Fine chips must stay out of the middle of a gripper's working face, where three slide slots meet, and this cover closes that opening on 500 grippers a year. It lies in a recess 1 mm deep, a triangle whose sides are 11.9 mm from the axis and whose corners have a 3.9 mm radius round three M2 threads at 16 mm radius. Slides pass 0.3 mm behind the recess's floor, and the work may come up against the cover's outside, so nothing may stand out from it; it carries no other load.

The cover only keeps chips out, so it is flat 5052 sheet, laser cut, with the three holes drilled and countersunk in a jig. That needs no tool at this volume.

The sheet is 1.5 mm thick because an M2 countersunk head is 1.24 mm high and has to sink fully. The cover therefore stands 0.5 mm out of its recess, with a smooth face toward the work. Its back rests on the recess's floor, so it stays clear of the slides.

The outline follows the recess with 0.4 mm of room all round, and the screws locate it. The corners have a 3.5 mm radius centred on the screw holes, which leaves an even rim round each head.

CAD program (CadQuery, mm):

```python
"""Centre cover. z = 0 is the outer face"""

import math
import cadquery as cq

CLEARANCE = {2: 2.4, 3: 3.4, 4: 4.5}
FLAT_ANGLES = (270, 30, 150)
COVER_T = 1.5
COVER_CORNER_R = 3.5
COVER_THREAD = 2
COVER_SCREW_R = 16
SUNK = {2: (4.48, 1.24, 1.3, 0.9), 3: (6.72, 1.86, 2, 1.3), 4: (8.96, 2.48, 2.5, 1.5)}  # ISO 10642


def polar(r, angle):
    """The point r out along a direction."""
    return (r * math.cos(math.radians(angle)), r * math.sin(math.radians(angle)))


COVER_POINTS = [polar(COVER_SCREW_R, a) for a in FLAT_ANGLES]

shank = CLEARANCE[COVER_THREAD]
cover = (
    cq.Workplane("XY")
    .polyline(COVER_POINTS)
    .close()
    .offset2D(COVER_CORNER_R)
    .pushPoints(COVER_POINTS)
    .circle(shank / 2)
    .extrude(COVER_T)
    .faces("<Z")
    .edges(cq.selectors.RadiusNthSelector(0))
    .chamfer((SUNK[COVER_THREAD][0] - shank) / 2)
)

result = cover
```
